The toothed sector of a dial gauge needs a shaft that carries it between two brass plates, 1,500 a year. Heights are from the inner face of the lower plate.

- Plates: 0.8 mm thick, inner faces 3.8 mm apart, each with a reamed 1.2 mm hole.
- The dial lies directly on the upper plate and must not be lifted.
- Sector: brass, 0.8 mm thick, 2.0 mm bore. It must sit square, not slip, and have its underside 1.6 mm up.
- It drives a pinion whose teeth reach from 1.3 to 2.7 mm up. The pinion has 0.1 mm of end play each way.
- Just above the sector a flat link passes, as near as 1.7 mm to the shaft's axis with the sector's crank as made, 3.7 mm long. The gauge's span is set by bending that crank to between 3 and 4.5 mm; at 3 mm the link comes as near as 1.07 mm.
- Motion: about 25 degrees back and forth with the pressure, under very light load and without oil. Any eccentricity disturbs the meshing.

Teeth that mesh evenly need a sector that turns true. Both pivots are therefore turned in one chucking, from brass C360, which cuts cleanly at this size.

The pivots are 1.15 mm thick and have 0.05 mm of play in the plates. The upper one ends 0.1 mm below the plate's outer face. End play can bring it flush with that face, but not beyond, so it can't lift the dial. The shoulders are 3.6 mm apart, which leaves 0.1 mm of end play at each plate. With the pinion's own play, the teeth can shift by 0.2 mm against each other. The pinion's teeth stand out 0.3 mm on each side, so the full width stays in mesh.

The sector is pressed on from above. Its seat is 2.04 mm, 0.04 mm over the bore, and holds it without a key. A 3 mm collar below ends 1.6 mm up: it sets the height and keeps the sector square. Between the sector's top, 2.4 mm up, and the upper shoulder the shaft is turned down to 1.6 mm. That is about 0.9 mm clear of the link with the crank as made, and about 0.27 mm with the crank closed to 3 mm. At 2.04 mm only about 0.05 mm would be left there, which the play in the pivots and the link's pins can use up, so the link could rub on the shaft.

The model, in CadQuery:

```python
"""Sector arbor."""

import cadquery as cq

PRESS = 0.04
PLAY = 0.05
SLIP = 0.1
SOCKET_TOP = 7
PIVOT_D = 1.2
ARBOR_D = 2
NECK_D = 1.6  # clears the link even with the crank closed to 3
FRAME_T = 0.8
PILLAR_H = 3.8
SECTOR_Z = 9.4
PILLAR_Z = SOCKET_TOP + FRAME_T


def rod(d, low, high):
    return cq.Workplane("XY", origin=(0, 0, low)).circle(d / 2).extrude(high - low)


result = (
    rod(PIVOT_D - PLAY, -FRAME_T, PILLAR_H + FRAME_T - 0.1)
    .union(rod(NECK_D, SLIP, PILLAR_H - SLIP))
    .union(rod(ARBOR_D + PRESS, SLIP, SECTOR_Z + FRAME_T - PILLAR_Z))  # the seat ends at the sector's top
    .union(rod(ARBOR_D + 1, SLIP, SECTOR_Z - PILLAR_Z))
)
```
